What holds the oval side cover of a serving robot? It hides a service window, so staff pull it off by hand, without tools, at 30 to 60 N. One piece a side, 400 a year. x is outward from the robot's centre, y fore and aft, z above the floor.

- Cover: its inside is curved about a vertical axis at x 90, and lies at x 235 at z 675 and x 227 at z 829. Nothing may show outside.
- Upright: a channel open outward, its edge at x 206.5. Lips at y ±34.5, 2 mm thick, with room behind them to ±36.
- Shell window: z 650 to 870 and y ±50, in a 2.5 mm wall. It sets the cover's height.
- On one side a motor fills y ±16 out to x 217, from z 719 to 807.
- The cover must not be pushed in when someone leans on it.

The piece needs springs, stops, locating lugs and a back that fits a double curve. Printed in PA12, all of that is one part without a tool.

The back is bonded inside the cover: two pads 82 × 14 at z 675 and 829, joined by a ribbed spine that passes outside the motor. From each pad two legs, 2.4 mm thick, reach into the channel and hook 0.6 mm behind its lips. The hooks slope 25 degrees going on and 35 coming off. Bent by 0.6 mm, at 1700 MPa, the two shorter legs press with 18 N each and the two longer ones, some 22 mm free, with 5 N each: 46 N in all. On a 45 degree slope with a friction of 0.2, a straight pull would take (0.2 + 1) / (1 - 0.2) = 1.5 times that, 69 N, which is 9 N over the limit. At 35 degrees the slope is 1.14 mm long instead of 0.8, the factor is (0.2 + 0.7) / (1 - 0.2 × 0.7) = 1.05, and I expect about 48 N, to be tested. The shorter legs, some 14 mm free, strain by 1.5 × 2.4 × 0.6 / 14² = 1.1%, which PA12 can repeat.

A post beside each leg lands on the upright's edge, so a push on the cover goes into metal and not into the springs.

Two lugs with 30 degree lead-ins enter the window with 0.3 mm of play and set the height.

The model, in FreeCAD:

```python
"""Wing clip."""

import math
import FreeCAD as App
import Part
from FreeCAD import Vector

SIDES = (-1, 1)
BOND = 0.1
BODY = [(222, 250), (225, 380), (227.5, 500), (228.5, 600), (226.5, 700), (220, 800), (209, 885), (197, 940), (180, 990), (154, 1045), (120, 1092)]
WING_HALF, WING_LONG, WING_Z, WING_AXIS = 82, 187, 777, 90
SERVICE_WINDOW = (50, 650, 870)
UPRIGHT_X = 186.5
WEB = 5
FLANGE = 20
UPRIGHT = [(0, 40), (FLANGE, 40), (FLANGE, 34.5), (18, 34.5), (18, 36), (11, 36), (11, 28), (WEB, 28)]
CLIP_Z, CLIP_H, CLIP_LEG, LUG_LEAD = (675, 829), 14, 2.4, 30


def pad(corners, direction):
    """Prism on the polygon through corners."""
    return Part.Face(Part.makePolygon(corners + corners[:1])).extrude(direction)


def box(x, y, z):
    return Part.makeBox(x[1] - x[0], y[1] - y[0], z[1] - z[0], Vector(x[0], y[0], z[0]))


def spline(points):
    curve = Part.BSplineCurve()
    curve.interpolate(points)
    return curve


def inset(rows, by, steps=16):
    """Points on the smooth curve through rows, moved to its left."""
    curve = spline([Vector(r, z, 0) for r, z in rows])
    length = curve.length()
    points = []
    for k in range(steps + 1):
        u = curve.parameterAtDistance(length * k / steps, curve.FirstParameter)
        point, tangent = curve.getD1(u)
        tangent.normalize()
        points.append(point + Vector(-tangent.y, tangent.x, 0) * by)
    return points


def body_line(wall=0.0):
    return spline(inset(BODY, wall))


def body_radius(z, wall=0.0):
    line = body_line(wall)
    low, high = line.FirstParameter, line.LastParameter
    for _ in range(50):
        middle = (low + high) / 2
        if line.value(middle).y < z:
            low = middle
        else:
            high = middle
    return line.value(low).x


def blister(skin=0.0):
    """The room under a wing: it meets the body along the wing's oval edge."""
    rows = []
    for z in range(WING_Z - 200, WING_Z + 201, 40):
        y2 = WING_HALF**2 * (1 - ((z - WING_Z) / WING_LONG) ** 2)
        rows.append((math.sqrt((math.sqrt(body_radius(z, -0.4) ** 2 - y2) - WING_AXIS) ** 2 + y2), z))
    line = [Vector(WING_AXIS - p.x, 0, p.y) for p in inset(rows, -skin)]
    ends = Part.makePolygon([line[-1], Vector(WING_AXIS, 0, line[-1].z), Vector(WING_AXIS, 0, line[0].z), line[0]])
    profile = Part.Face(Part.Wire([spline(line).toShape()] + ends.Edges))
    return profile.revolve(Vector(WING_AXIS, 0, 0), Vector(0, 0, 1), 360)


CLIP_ENDS = (SERVICE_WINDOW[1] + 1.8, SERVICE_WINDOW[2] - 1.8)  # lugs that locate the wing in the frames' window


def clip_back():
    """The clip's curved back with its rib, which is bonded into the wing."""
    part = box((200, 250), (-8, 8), (CLIP_ENDS[0] - 2.5, CLIP_ENDS[1] + 2.5))
    part = part.cut(blister(-2.8))
    part = part.multiFuse([box((200, 250), (-41, 41), (z - CLIP_H / 2, z + CLIP_H / 2)) for z in CLIP_Z])
    part = part.cut(blister(-5))
    part = part.fuse(box((200, 250), (-1.5, 1.5), (CLIP_Z[0] - CLIP_H / 2, CLIP_Z[1] + CLIP_H / 2)))
    part = part.cut(blister(-7))
    return part.common(blister(-BOND))


tip, mouth = UPRIGHT_X + FLANGE, UPRIGHT[2][1]
catch, back = UPRIGHT_X + UPRIGHT[3][0] + 0.15, mouth - 0.2 - CLIP_LEG
barb = [(catch, mouth - 0.2), (catch - 1.14, mouth + 0.6), (catch - 1.4, mouth + 0.6), (catch - 4.4, mouth - 0.8)]  # 25 degrees on, 35 off: about 48 N frees the wing
parts = []
for z in CLIP_Z:
    for s in SIDES:
        leg = [(tip + 43, mouth - 0.2), *barb, (barb[-1][0], back), (tip + 43, back)]
        parts.append(pad([Vector(x, s * y, z - CLIP_H / 2) for x, y in leg], Vector(0, 0, CLIP_H)))
        parts.append(box((tip, tip + 43), sorted((s * (mouth + 1), s * (mouth + 6))), (z - CLIP_H / 2, z + CLIP_H / 2)))
for z, s in zip(CLIP_ENDS, SIDES):
    nose = body_radius(z) - 5.5
    lug = [(nose, z - s * 1.5), (nose, z), (nose + 1.5 / math.tan(math.radians(LUG_LEAD)), z + s * 1.5), (250, z + s * 1.5), (250, z - s * 1.5)]
    parts.append(pad([Vector(x, -7, v) for x, v in lug], Vector(0, 14, 0)))
catches = Part.makeCompound(parts).common(blister(-2.6))

result = clip_back().fuse(catches).removeSplitter()
Part.show(result)
```
